Inside a cart's cowl, a terminal strip must stand where a mechanic can reach its plugs through a side hatch. This part carries the strip above the floor plate.

- The strip is 84 mm long and 18 mm wide and stands upright, with its middle 210 mm above the floor.
- Two M4 screws hold it, 98 mm apart on its centre line, with nuts behind.
- It bears on a flat face that looks toward the hatch.
- Plugs are pushed in square to that face with up to 80 N, taken at the strip's middle.
- Damp air; 60 a year.

Pushing in a plug bends the post with 80 N × 210 mm = 16.8 N m. A flat bar of 30 × 3 mm has only 45 mm³ of section modulus in that direction and would see 373 MPa, so it would stay bent. An equal angle of 30 × 30 × 3 mm bends askew, but still works like about 520 mm³, and sees 32 MPa.

The post is therefore a length of 304 angle, sawn to 270 mm and welded upright on the floor. One leg gives the strip its flat face, and the other stiffens it.

Two 4.5 mm holes in the middle of the front leg, 161 and 259 mm up, take the screws. The upper one keeps 11 mm to the top edge. The open back leaves room for nuts and fingers.

The part in build123d (millimetres):

```python
"""Strip post."""

from build123d import *

CLEAR = {4: 4.5, 5: 5.5, 6: 6.6, 8: 9, 10: 11}
STRIP = (84, 18, 30)
EAR = 7
STRIP_POST_W = 30
STRIP_POST_T = 3
STRIP_POST_H = 270
STRIP_H = 210
NEAR = Rot(90, 0, 0)


def ear_holes(size):
    return [(side * (size[0] / 2 + EAR), 0) for side in (-1, 1)]


STRIP_POST_HOLES = [(STRIP_POST_W / 2, 0, STRIP_H + dz) for dz, _ in ear_holes(STRIP)]

w, t = STRIP_POST_W, STRIP_POST_T
with BuildPart() as post:
    with BuildSketch():
        Polygon((0, 0), (w, 0), (w, t), (t, t), (t, w), (0, w), align=None)
    extrude(amount=STRIP_POST_H)
    with Locations(*[Pos(*at) * NEAR for at in STRIP_POST_HOLES]):
        Hole(CLEAR[4] / 2)

result = post.part
```
